An operator's console swings on a pivot in front of a machine's corner post. The part carries that pivot.

- Datum: the pivot's axis, level with the top of its sleeve; x to the right, y to the rear.
- The sleeve is a steel block, 40 x 40 mm and 80 mm deep, round the axis.
- The post is a 40 mm square tube with a 2 mm wall. Its right face is at x = -60 mm and its front face at y = 154 mm.
- A fixed M6 screw at x = -42, y = 0 stops the swing; its thread must be in this part's top, level with the sleeve's.
- The console weighs 15 kg, centred up to 100 mm ahead of the pivot. Somebody leans on it with 200 N, 520 mm ahead.
- 60 a year, indoors.

Between the post's face and the sleeve's side lies a gap of exactly 40 mm, so a 40 mm square tube fills it and can be welded to both. It is sawn 214 mm long, from the sleeve's front face to the post's rear face, which gives the weld the post's full width.

At the post's front face the load makes 200 N × 674 mm + 150 N × 254 mm = 173 N m. With a 6 mm wall (W = 7400 mm³) that is 23 MPa. A thinner tube would carry it too, but the stop screw needs the wall: 6 mm gives an M6 thread six turns, with no insert.

The thread sits 20 mm from the front end and 2 mm off the tube's middle, where the stop must be. S235 suits the welds. The thin post wall behind the weld remains the weaker side of the joint.

CAD program (build123d, mm):

```python
"""Console beam. Its origin is the tube's middle, at x = -40, y = 87, z = -20 of the brief; here x runs to the front, y to the right and z up."""

from build123d import *

DEPTH = 1000
TUBE, TUBE_WALL, HEAVY_WALL = 40, 2, 6  # the post has the thin wall, this beam the heavy one
TUBE_R = {TUBE_WALL: 4, HEAVY_WALL: 7}
POST_Y = (DEPTH - TUBE) / 2
PIVOT_Y = -654
BEAM_L = -PIVOT_Y - POST_Y + TUBE
STOP_R = 42
X, Y, Z = Vector(1, 0, 0), Vector(0, 1, 0), Vector(0, 0, 1)
CUT = Mode.SUBTRACT
STANDING = (Align.CENTER, Align.CENTER, Align.MIN)


def at(point, z=Z, x=None):
    """A place: its origin, and the ways of its z and x."""
    return Location(Plane(point, (Y if abs(z.X) > 0.9 else X) if x is None else x, z))


def bosses(d, length, way, points, mode=Mode.ADD):
    with Locations(*[at(p, way) for p in points]):
        Cylinder(d / 2, length, align=STANDING, mode=mode)


def holes(d, depth, way, points):
    bosses(d, depth, way, points, CUT)


def tube(length, wall=TUBE_WALL, edge=0):
    """Square tube along x, about its middle; edge is the break on ends that stay open."""
    with BuildSketch(Plane.YZ) as section:
        RectangleRounded(TUBE, TUBE, TUBE_R[wall])
        RectangleRounded(TUBE - 2 * wall, TUBE - 2 * wall, TUBE_R[wall] - wall, mode=CUT)
    ends = extrude(section.sketch, length / 2, both=True).faces().filter_by(Axis.X)
    if edge:
        chamfer(ends.edges(), edge)


with BuildPart() as part:  # lies along the post's outer face, the sleeve beside its front end
    tube(BEAM_L, HEAVY_WALL)
    holes(6, HEAVY_WALL, -Z, [((BEAM_L - TUBE) / 2, TUBE - STOP_R, TUBE / 2)])

result = part.part
```
